Behind the outer thigh shell of a leg brace there is a hollow with cables in it. Please design the sheet that shuts it toward the wearer.

Heights y are from the knee axis, and angles run round the thigh from its outer side toward the back. The thigh is an oval 142 mm long and 107 wide at y 0, and 204 x 154 at y 400. The shell, of PC-ABS, has a recess for your piece, 1.6 mm deep at its shallowest, from -30 to 56 degrees and from y 86 to 402. The shell bulges farther out round a steel bar, two trays and a strap's end, and flares behind the thigh. The trays' undersides lie 1.7 mm above the thigh's surface, and outside the trays the cables' undersides run 2.1 mm above it. A padded liner covers the piece on the leg's side.

It carries only the press of the thigh muscle, in sweat and from -10 to +45 °C. It stays in for good. We build 100 braces a year, with one in each.

The recess is 1.6 mm deep at its shallowest, the trays start at 1.7 and the cables at 2.1, so 1.5 mm sheet fits: it leaves 0.1 mm for cement, 0.2 mm under the trays and 0.6 mm under the cables. I take PC-ABS like the shell, because the two can then be joined with solvent cement and grow alike between -10 and +45 °C.

The sheet can't be cemented all round, though. It meets the shell only along some 80 mm of its rear edge, from about y 125 to 205. Elsewhere the shell stands off, by up to about 10 mm near the upper tray, and solvent cement doesn't bridge that. So there I fill the gap with a bead of elastic two-part polyurethane, a paste that doesn't sag, about 8 mm wide, on roughened and primed plastic. Along the top 25 mm or so of the upper tray's front the sheet's edge reaches only some 3 mm past the tray, so the bead fills that strip and runs on under the tray, about 1 mm thick. A screw hole opens in the tray's underside there, about 7 mm in from the sheet's edge, so I tape it over first to keep the paste out of the thread. Only the lower end stays open, where the bar and the cables pass to the knee.

The thigh curves gently here. The blank is cut flat, warmed and laid round the cast, which needs no tool of its own. Its inner face then follows the thigh, but at its edge the liner finds a step of 1.6 mm or more down to the shell. The polyurethane is smoothed out over that step, along the cemented stretch too. All of it is applied as the sheet is fitted, so the program draws only the sheet. At the open lower end the step stays, and only the liner covers it.

The outline is one smooth closed curve, about 310 mm tall, that stays in the recess. It has no holes, as nothing has to pass toward the leg.

CAD program (build123d, mm):

```python
"""Casing. Shuts the hollow for bar, trays and cables toward the wearer."""

import math
from build123d import *

THIGH_CAST = ((0, -27, -60, 71), (400, -58, -60, 102), 0.755, (2.4, 3), 0)
LINER_T = 3
CASING_T = 1.5
CASING_EDGE = ((10, 89), (22, 86), (40, 90), (52, 110), (55, 150), (56, 200), (55, 265), (47, 315), (40, 362), (35, 388), (26, 398), (14, 398), (8.5, 386), (7.5, 364), (3, 347), (-8, 332), (-21, 308), (-25, 282), (-26.5, 228), (-25, 172), (-19, 144), (-5, 132), (4, 112))


def polar(r, angle):
    return r * math.cos(math.radians(angle)), r * math.sin(math.radians(angle))


def cast_point(cast, angle, y, inset=0):
    low, high, ratio, fullness, taper = cast
    x, z, half = (a + (b - a) * (y - low[0]) / (high[0] - low[0]) for a, b in zip(low[1:], high[1:]))
    across, along = polar(1, angle)
    power = fullness[along > 0]
    r = (abs(along) ** power + abs(across) ** power) ** (-1 / power)
    return Vector(x + (half - inset) * r * along, y, z + (half * ratio * (1 - taper * r * along) - inset) * r * across)


def cast_normal(cast, angle):
    round_it = cast_point(cast, angle + 0.1, 0) - cast_point(cast, angle - 0.1, 0)
    return round_it.cross(cast_point(cast, angle, 1) - cast_point(cast, angle, 0)).normalized()


def on_cast(cast, angle, y, height, inset=0):
    """The point at level y that lies a given height above the cast."""
    n = cast_normal(cast, angle)
    return cast_point(cast, angle, y, inset) + Vector(n.X, 0, n.Z) * (height / (1 - n.Y**2))


def through(points, closed=False):
    return Edge.make_spline(points, periodic=closed, parameters=list(range(len(points) + closed)))


def skin(cast, levels, height, step=5):
    """A solid lofted round the cast, a given height above it."""
    return Solid.make_loft([Wire([through([on_cast(cast, a, y, height) for a in range(-90, 270, step)], True)]) for y in levels])


def trim_line(edge, count=4):
    """A smooth closed line through the given places."""
    curve = Edge.make_spline([(a, y, 0) for a, y in edge], periodic=True)
    return [(p.X, p.Y) for p in (curve.position_at(k / (count * len(edge))) for k in range(count * len(edge)))]


def trimmed(tube, cast, edge, reach):
    """What lies inside a trim line, cut square to the cast."""
    line = trim_line(edge)
    rails = [through([cast_point(cast, a, y) + cast_normal(cast, a) * h for a, y in line], True) for h in reach]
    parts = tube.split(Face.make_surface_from_curves(*rails), keep=Keep.ALL)
    return min(ShapeList(parts).solids(), key=lambda s: s.bounding_box().size.Y)


def lining(cast, edge, face=-0.05, thickness=LINER_T):
    """Sheet of even thickness that is laid round the cast; face is the height of its outer side."""
    low, high = min(y for _, y in edge) - 15, max(y for _, y in edge) + 15
    tube = skin(cast, (low, high), face) - skin(cast, (low - 1, high + 1), face - thickness)
    return trimmed(tube.solid(), cast, edge, (face - thickness - 2, face + 3))


# Cemented to the shell at the rear, y 125 to 205; elsewhere, but for the open lower end, a polyurethane bead (not drawn) fills the gap
with BuildPart() as casing:
    add(lining(THIGH_CAST, CASING_EDGE, CASING_T, CASING_T))

result = casing.part
```
